Two folding blades swing on pivots under a drone's propeller hub, and this part supports the pivots' lower ends. From the rotor's axis, the pivots stand 20 mm to either side and have 5 mm shoulders reaching 10 mm down from the hub's face, with a 3 mm neck at that face; two M3 screws pass 7.5 mm from the axis, at right angles to the line of pivots, and a 21 mm round boss on the hub ends 7.85 mm below the face, where this part seats. At 4,700 rpm each blade pulls outward with 800 N, 3.5 mm below the hub's face. It runs in spray, and 480 are made a year.

Held only by the hub, a pivot would see 800 N × 3.5 mm = 2.8 N m at its 3 mm neck, about 1,050 MPa. The lower end must be held too. With its centre 8.85 mm below the hub's face, the plate then takes 800 × 3.5 / 8.85, about 320 N, from each blade. In 2 mm of 7075 that is 32 MPa of bearing pressure in the hole and about 12 MPa across the section beside it. At 2 mm the plate also leaves the shoulder 0.15 mm proud, so the screw head does not clamp it. I laser-cut the outline and ream the pivot holes to 5.05 mm, because a loose hole would leave the load on the neck. The M3 holes are 3.4 mm. The plate is widest in the middle, where those two holes weaken it.

CAD program (build123d, mm):

```python
"""Hub plate. The origin is on the rotor's axis at the plate's underside, 9.85 mm below the hub's face; z is up, and the pivots stand along x."""

import math
from build123d import *

CUT = Mode.SUBTRACT
SIDES = (1, -1)


def both(*spots):
    """Each spot and its twin mirrored to the other side in x."""
    return [(side * s[0], *s[1:]) for s in spots for side in SIDES]


M3_FREE = 3.4
HUB_SCREWS = [(0, 7.5), (0, -7.5)]
PIVOT_R = 20
HUB_PLATE_T = 2
BLADE_PIN_SEAT = 5.05


def outline(corners, r=0):
    """A face through corners (x, y) or (x, y, radius)."""
    arcs = []
    for before, here, after in zip([corners[-1], *corners], corners, [*corners[1:], corners[0]]):
        p, radius = Vector(*here[:2]), here[2] if len(here) > 2 else r
        a, b = (Vector(*before[:2]) - p).normalized(), (Vector(*after[:2]) - p).normalized()
        half = math.radians(a.get_angle(b)) / 2
        arcs.append([p + a * (radius / math.tan(half)), p + (a + b).normalized() * (radius / math.sin(half) - radius), p + b * (radius / math.tan(half))] if radius else [p])
    edges = []
    for arc, following in zip(arcs, [*arcs[1:], arcs[0]]):
        if len(arc) > 1:
            edges.append(Edge.make_three_point_arc(*arc))
        if (following[0] - arc[-1]).length > 1e-6:
            edges.append(Edge.make_line(arc[-1], following[0]))
    return Face(Wire(edges))


def prism(corners, z0, z1, r=0, mode=Mode.ADD, on=Plane.XY):
    extrude(on.offset(z0) * outline(corners, r), amount=z1 - z0, dir=on.z_dir, mode=mode)


def bosses(spots, d, z0, z1, mode=Mode.ADD, on=Plane.XY):
    """A pattern of round bosses."""
    extrude([on.offset(z0) * (Pos(x, y) * Face(Wire.make_circle(d / 2))) for x, y in spots], amount=z1 - z0, dir=on.z_dir, mode=mode)


def holes(spots, d, z0, z1, on=Plane.XY):
    bosses(spots, d, z0, z1, CUT, on)


PIVOTS = both((PIVOT_R, 0))
HUB_PLAN = [(-28, -7.5, 7), (0, -13, 20), (28, -7.5, 7), (28, 7.5, 7), (0, 13, 20), (-28, 7.5, 7)]

with BuildPart() as plate:
    prism(HUB_PLAN, 0, HUB_PLATE_T)
    holes(HUB_SCREWS, M3_FREE, 0, HUB_PLATE_T)
    holes(PIVOTS, BLADE_PIN_SEAT, 0, HUB_PLATE_T)  # reamed, so that the pivots bear at both ends

result = plate.part
```
